Inside each of the drone's motors, two 688 ball bearings (8 x 16 x 5 mm) sit in one straight aluminium bore of 15.985 mm. Put the datum on the lower bearing's top face; the upper bearing's bottom face is then at 18 mm. The propeller pulls the shaft upward with up to 50 N, and that pull arrives at the lower bearing's outer ring. It has to be handed on to the upper bearing's outer ring, which rests against a lip.

The inner rings, 10.6 mm across at their faces, turn at up to 5,200 rpm with the 8 mm shaft and must not be touched. The bearings are pressed in from below, one after the other, with this part between them. The motor gets hot. Eight motors per machine make 24,000 a year.

Only the outer rings may be touched, so the part is a plain sleeve, 18 mm long. Its 14 mm bore stands 1.7 mm clear of the turning inner rings all round.

Outside it measures 15.9 mm. That is 0.085 mm under the housing's bore, so it drops in without a press but can't sit far off centre. The wall left is 0.95 mm. Under 50 N its end area of 45 mm² sees about 1 MPa, so strength doesn't decide anything.

Length does: the two faces must be square and the distance right, or the bearings are pushed askew. It is therefore turned from tube, parted, and faced to length. Aluminium 6061-T6 grows with heat much as the aluminium housing does, so the fit between the bearings changes little when the motor is hot. Both ends are alike, and it can go in either way up.

The part in FreeCAD (millimetres):

```python
"""Bearing spacer. Carries the thrust from the lower bearing's outer ring to the upper one."""

import FreeCAD as App
import Part
from FreeCAD import Vector

BEARING_D = 16
BEARING_W = 5
BEARING_Z = (14.5, 37.5)
SPACER_WALL = 1

SPACER_L = BEARING_Z[1] - BEARING_Z[0] - BEARING_W
SPACER_OD = BEARING_D - 0.1

spacer = Part.makeCylinder(SPACER_OD / 2, SPACER_L).cut(
    Part.makeCylinder(BEARING_D / 2 - SPACER_WALL, SPACER_L)
)

result = spacer
Part.show(result)
```
